A 155 g slide-in battery is held at an aircraft's tail by a sprung catch on each side, pinched between finger and thumb; that makes 100,000 catches a year. In mm, x runs outward from the battery's middle, y aft from the face that meets the tail, z from mid-height. The battery's sides are at x 19.5 ahead of that face and 27 behind it, with 1.2 walls. The tail's opening ends at x 20, in a wall from y −1.8 to −0.2. A spring 4.4 across lies along y 5, inboard of x 16.6, and pushes outward with 3 to 4 N. Travel is 2, limited by an inner wall at x 14.5 whose end is at y 1.2. Windows allow 8 of height. Pushing the battery in must work the catch by itself.

Button, stem and hook are one moulding in acetal, which slides on the case without grease.

The hook stands 1.4 mm behind the edge of the tail's opening, so the 2 mm of travel frees it with 0.6 to spare. Its front slopes at 32°, and the opening's edge presses it back as the battery goes in. The button is 5 × 8 mm and stands 2.3 mm proud, so it is still 0.3 mm out when fully pinched.

The opening pushes the hook about 10 mm away from the spring's line, which would twist the catch and jam it. A tail 4 mm long therefore runs inward and slides along the end of the inner wall with 0.2 mm of play. A square spigot, 2.2 mm wide, centres the spring.

The mould parts through the middle of the height. Pockets from both faces leave a 1.4 mm web in the thick button and hook, so they don't sink as they cool.

CAD program (FreeCAD, mm):

```python
"""Latch. The left latch: button, stem, guiding tail and hook, with a lead-in of 32 degrees."""

import FreeCAD as App
import Part
from FreeCAD import Vector
from math import atan2, copysign, cos, radians, tan

WALL = 1.2
DRAFT = 0.7
ROOT_R = WALL / 4
SHARP_R = 0.001  # a sharp inner corner, which the draft opens into a cone
SIDES = (1, -1)
PACK_W = 39
HEAD_W = 54
LATCH_H, LATCH_Y, LATCH_W, LATCH_X, LATCH_TRAVEL = 8, 5, 5, 16.6, 2
LATCH_STOP_Y, LATCH_TAIL_L, LATCH_TAIL_PLAY = 1.2, 4, 0.2  # a tail slides on the end of the wall that stops the latch, so that a push on the hook doesn't jam it


def rounded(corners, z, inset=0.0):
    """A wire at z from anticlockwise corners (x, y, radius), moved in by inset."""
    points, bends = [Vector(c[0], c[1], z) for c in corners], []
    for k, here in enumerate(points):
        u = (here - points[k - 1]).normalize()
        v = (points[(k + 1) % len(points)] - here).normalize()
        turn = atan2(u.cross(v).z, u.dot(v))
        inward = Vector(-u.y - v.y, u.x + v.x, 0)
        tip = here + inward * (inset / (1 + u.dot(v)))
        if corners[k][2]:
            radius = max(corners[k][2], 0.5) - inset * copysign(1, turn)
        else:
            radius = SHARP_R + inset if turn < 0 else 0
        run, sag = radius * tan(abs(turn) / 2), radius * (1 / cos(turn / 2) - 1)
        middle = tip + inward * (copysign(sag, turn) / inward.Length)
        bends.append((tip - u * run, middle, tip + v * run))
    edges = []
    for k, (start, middle, end) in enumerate(bends):
        before = bends[k - 1][2]
        if (start - before).Length > 1e-6:
            edges.append(Part.LineSegment(before, start).toShape())
        if (end - start).Length > 1e-6:
            edges.append(Part.Arc(start, middle, end).toShape())
    return Part.Wire(edges)


def oblong(x0, x1, y0, y1, radius=0.0):
    return [(x0, y0, radius), (x1, y0, radius), (x1, y1, radius), (x0, y1, radius)]


def drafted(corners, z0, z1):
    """A prism on an outline at z0 that narrows toward z1."""
    inset = abs(z1 - z0) * tan(radians(DRAFT))
    return Part.makeLoft([rounded(corners, z0), rounded(corners, z1, inset)], True, True)


y0, y1, wall, tip = LATCH_Y - LATCH_W / 2, LATCH_Y + LATCH_W / 2, PACK_W / 2 - WALL - 0.03, HEAD_W / 2 + LATCH_TRAVEL + 0.3
plan = [(LATCH_X, -6.5, 0.4), (wall + 0.6, -6.5, 0.4), (wall + 3.1, -2.5, 0), (wall + 3.1, -2, 0), (wall, -2, 0), (wall, y0, 0), (tip, y0, 0.6), (tip, y1, 0.6), (LATCH_X, y1, 0.4)]
end, face = LATCH_X - LATCH_TAIL_L, LATCH_STOP_Y - LATCH_TAIL_PLAY
tail = [(LATCH_X, face, 0), (end, face, 0.4), (end, face - WALL, 0.4), (LATCH_X, face - WALL, ROOT_R)]

upper, lower = [drafted(plan + tail, 0, s * LATCH_H / 2) for s in SIDES]
latch = upper.fuse(lower).removeSplitter()
for cored in (oblong(LATCH_X + 1.6, tip - 1.8, y0 + 1.5, y1 - 1.5, 0.5), oblong(LATCH_X + 1.2, LATCH_X + 2.5, -4.8, -3.1, 0.5)):
    for s in SIDES:
        latch = latch.cut(drafted(cored, s * LATCH_H / 2, s * 0.7))
spigot = Part.makeBox(2.3, 2.2, 2.2, Vector(LATCH_X - 1.8, LATCH_Y - 1.1, -1.1))  # spigot of the spring
latch = latch.fuse(spigot).removeSplitter()

result = latch
Part.show(result)
```
